Each leg of this drone is an upright tube standing on a skid tube, and we need the joint between them. Take the crossing of the two axes as datum. The skid tube, 20 mm outside, passes straight through. The leg tube, 21.9 mm outside and 19.6 inside, stands square to it and ends 12.5 mm above the skid's axis. Both are carbon fibre and bonded.

The leg leans 33.6° sideways. Flat ground lies 13 mm below the skid's axis, and the joint shouldn't touch it. In a hard landing the skid may hit with one end first: 154 N, 170 mm from the datum. Wet grass, salt, stones and −20 to 50 °C are normal. Quantity: 20,000 a year.

The worst case is a landing on the skid's tip: 154 N × 170 mm = 26 N m, which the foot of the leg's socket has to take. There the joint is 27.4 mm outside and about 22.1 inside. Its section modulus is 1,165 mm³, so the stress is about 22 MPa, moderate for PA6-GF30. The skid itself runs through unbroken and carries its own bending.

I mould it, split along the skid, with a slide for each of the three mouths. The bores taper by 0.5° for the slides and leave a thin glue gap that opens toward each mouth.

The skid's sleeve is 50 mm long and 25.4 mm across. Plain round, it clears flat ground by 0.3 mm, but only without load. The skid stands on rubber caps at its ends, 26 mm across and about 313 mm apart. The laden drone puts 77 N on each skid, and with 55 GPa for the tube it sags by 77 × 313³ / (48 × 55,000 × 3,144) = 0.3 mm. The rubber gives too: 39 N on about 12 × 6.7 mm of each cap peaks at 0.7 MPa, and with 5 MPa for the rubber its 3 mm yield by 0.4 mm. A round sleeve therefore touches the ground. So I give it a flat toward the ground, 11.7 mm from the skid's axis, which leaves 1.3 mm without load and 1.3 − 0.3 − 0.4 = 0.6 mm under the laden drone. A second flat mirrors it, so that one joint serves both legs. The wall is 1.4 mm at its thinnest, at the mouths. In the landing on the tip the skid pries there with 6 × 26,000 / 50² = 62 N per mm of length, which the wall takes on both sides: 62 / (2 × 1.4) = 22 MPa, no more than at the leg's foot. The leg's mouth reaches 39 mm above the skid's axis and gives 26.5 mm of bond. Below the leg's end the core continues at a smaller diameter, which leaves a shoulder for the tube to stand on.

The part in FreeCAD (millimetres):

```python
"""Skid tee."""

import math
import FreeCAD as App
import Part
from FreeCAD import Vector

STRUT_D = 22
STRUT_Z = (12.5, 258)
SKID_D = 20
LEG_LEAN = 33.6


def tan(degrees):
    return math.tan(math.radians(degrees))


def rectangle(w, h, z):
    x, y = w / 2, h / 2
    return Part.makePolygon([Vector(-x, -y, z), Vector(x, -y, z), Vector(x, y, z), Vector(-x, y, z), Vector(-x, -y, z)])


def peg(d, start, end, draft):
    """A round hole of diameter d at start, narrowing by the draft toward end."""
    axis = end - start
    h = axis.Length
    return Part.makeCone(d / 2, d / 2 - h * tan(draft), h, start, axis)


def turned(profile):
    """A solid of revolution about z from (radius, z) corners."""
    points = [Vector(r, 0, z) for r, z in profile]
    face = Part.Face(Part.makePolygon(points + points[:1]))
    return face.revolve(Vector(0, 0, 0), Vector(0, 0, 1), 360)


TEE_L, TEE_H = 50, 39
TEE_FLAT = 11.7  # from the skid's axis to the flats that keep the sleeve off the ground


def tee_cores():
    return [peg(SKID_D + 0.55, Vector(0, s * (TEE_L / 2 + 0.5), 0), Vector(0, 0, 0), 0.5) for s in (1, -1)]


# The sleeve's ends draft away from z = 0 both ways
narrowing = 2 * 20 * tan(1.5)
envelope = Part.makeLoft([
    rectangle(40 - narrowing, TEE_L - narrowing, -20),
    rectangle(40, TEE_L, 0),
    rectangle(40 - narrowing, TEE_L - narrowing, 20),
], True, True)
sleeve = Part.makeCylinder((SKID_D + 5.4) / 2, TEE_L, Vector(0, -TEE_L / 2, 0), Vector(0, 1, 0)).common(envelope)

socket = turned([(0, 3), (SKID_D / 2 + 1.5, 3), (STRUT_D / 2 + 2.7, STRUT_Z[0]), (STRUT_D / 2 + 2.3, TEE_H), (0, TEE_H)])
tee = sleeve.fuse(socket).removeSplitter()

for core in tee_cores() + [
    peg(STRUT_D + 0.55, Vector(0, 0, TEE_H), Vector(0, 0, STRUT_Z[0]), 0.5),
    peg(STRUT_D - 4, Vector(0, 0, STRUT_Z[0]), Vector(0, 0, 0), 1),
]:
    tee = tee.cut(core)

# one flat for either leg
for s in (1, -1):
    flat = Part.makeBox(40, TEE_L + 2, 20 - TEE_FLAT, Vector(-20, -TEE_L / 2 - 1, -20))
    flat.rotate(Vector(0, 0, 0), Vector(0, 1, 0), s * LEG_LEAN)
    tee = tee.cut(flat)

result = tee.removeSplitter()
Part.show(result)
```
